In a 400 V heater tray, three resistor ribbons run to and fro in level layers. This part carries and insulates their bends on one side. Depths are from the back of the tray's front sheet, widths from its middle.

- **Ribbon:** 27 mm high, on edge, up to 600 °C; layers 40 mm apart.
- **Bends:** 12 a layer, 21.6 mm wide, reaching out to 365 mm; middle layer at depths 52.5 to 514.5 mm, every 42. The outer layers are shifted 7 mm, one forward, one back; some trays use this part upside down.
- **Growth:** 6 mm a pass.
- **Air:** rises past the bends, and stays on when the load drops.
- **Tray:** 132 mm high, side at 393.5 mm, back sheet at 578.5 to 580 mm. Front and back have slots of 13 x 41 mm at 355.5 mm. A side tab, 12.5 mm deep, reaches in to 378.5 mm.
- **Quantity:** 800 a year.

Live ribbon at 600 °C rules out plastics and metal, and cold air on hot parts calls for a ceramic that bears thermal shock: cordierite, C410. At 800 a year a pressing tool pays. Pockets and flutes all open toward one face, so they press in one stroke.

Each bend has a pocket 28 mm high and 22 mm deep. It lies 15 mm inside, with almost 7 mm left for growth. The pockets are 37 mm wide, for a bend of 21.6 mm shifted 7 mm either way, so the part also works upside down. Flutes 9 mm wide cut through from bottom to top. The ribbon rests on 5 mm fingers between them, and air rises past it.

Grinding is avoided, though firing may leave 1% of error, 6 mm in this length. So only the front is located, between its shoulder and a lug before the tray's tab. The rear tenon slides in its slot and reaches 11 mm past the back sheet, enough even if the part comes out short. The rearmost pockets may then lie 5 mm off, and the thin ribbon must bend to follow them; that is to be tested.

The part in build123d (millimetres):

```python
"""Cheek. X is the depth behind the tray's front sheet. The open face, z = 0, stands 349.5 from the tray's middle, and +Z points to that middle."""

from build123d import *

RIBBON_W = 27
LAYER_PITCH = 40
BENDS = 24
BEND_R = 10.5
FIRST_PASS = 42
PASS_PITCH, LAYERS = 2 * BEND_R, [LAYER_PITCH * k for k in (1, 0, -1)]
NEAR_LOOPS, FAR_LOOPS = ([FIRST_PASS + BEND_R + PASS_PITCH * k for k in range(first, BENDS, 2)] for first in (0, 1))  # depths behind the front sheet; near: on this part's side of the tray, far: on the other
FIRED_PLAY = 1
CHEEK_L, CHEEK_H, CHEEK_T, POCKET_D, TENON_H, TENON_T = 560, 122, 28, 22, 40, 12
FRONT_TENON, REAR_TENON, CHEEK_LUG, CHEEK_LUG_OUT = 8, 31, 12, 13  # the rear tenon slides in the tray's back, and takes up the kiln's 1% either way
FINGER_W = 5
FINGER_PITCH = 2 * PASS_PITCH / 3
CUT = Mode.SUBTRACT
MIDDLE = [(0, 0)]


def row(count, pitch):
    return [pitch * (k - (count - 1) / 2) for k in range(count)]


def block(w, h, z0, z1, at=MIDDLE, mode=Mode.ADD, r=0):
    """Rectangular pads or pockets from z0 up to z1."""
    with BuildSketch(Plane.XY.offset(z0)) as outline:
        with Locations(*at):
            RectangleRounded(w, h, r) if r else Rectangle(w, h)
    extrude(outline.sketch, z1 - z0, dir=(0, 0, 1), mode=mode)


loops = NEAR_LOOPS

with BuildPart() as p:
    with BuildSketch(Plane.YZ):
        RectangleRounded(CHEEK_H, CHEEK_T, 1, align=(Align.CENTER, Align.MAX))
    extrude(amount=CHEEK_L)
    block(FRONT_TENON + CHEEK_L + REAR_TENON, TENON_H, -TENON_T, 0, [((CHEEK_L + REAR_TENON - FRONT_TENON) / 2, 0)], r=3)
    block(CHEEK_LUG, TENON_H, -CHEEK_T - CHEEK_LUG_OUT, -CHEEK_T, [(CHEEK_LUG / 2, 0)])
    block(2 * PASS_PITCH - FINGER_W, RIBBON_W + FIRED_PLAY, -POCKET_D, 0, [(x, y) for x in loops for y in LAYERS], CUT)
    block(FINGER_PITCH - FINGER_W, CHEEK_H, -POCKET_D, 0, [(x + u, 0) for x in loops for u in row(3, FINGER_PITCH)], CUT)

result = p.part
```
